Above the drum of a wet floor grinder, a rubber lip runs on a flat stainless ring that turns with the drum at up to 180 rpm. Please design the low wall that keeps running water and grit from reaching that lip from outside.

Radii are from the drum's axis, heights from the ring's top face. The ring spans radius 259 to 303 mm and is 2 mm thick. The rubber seal stands still and reaches out to radius 293 mm. A fixed roof covers both, with its underside at 20 mm and its edge at radius 309 mm. The wall turns with the ring and must touch neither seal nor roof. It lives in abrasive slurry and can't be repainted once the head is closed. One per machine, 150 a year.

A plain hoop welded to the ring is enough. It is a laser-cut strip of 2 mm stainless 304, rolled and seam-welded; the steel matches the ring for welding and needs no paint.

Its outside radius is 299 mm. That leaves 4 mm between its inner face and the rubber, and 4 mm of ring outside it for the weld.

It is 17 mm high, so 3 mm stay open under the roof. The roof's edge reaches 10 mm past the wall, so water dripping from it falls outside. Whatever lands on the wall's outer side is thrown outward by the turning ring.

The part in FreeCAD (millimetres):

```python
"""Seal dam. The ring's top face, from which heights are given, lies at z = 168."""

import FreeCAD as App
import Part
from FreeCAD import Vector

DRUM_Z1 = 166
V_RING_WIDE = 20
DAM_R = 299
DAM_GAP = 3
SHEET = 2

TRACK_Z = DRUM_Z1 + SHEET
ROOF_Z = TRACK_Z + V_RING_WIDE
z0 = TRACK_Z
z1 = ROOF_Z - DAM_GAP

outer = Part.makeCylinder(DAM_R, z1 - z0, Vector(0, 0, z0))
inner = Part.makeCylinder(DAM_R - SHEET, z1 - z0, Vector(0, 0, z0))

result = outer.cut(inner)
Part.show(result)
```
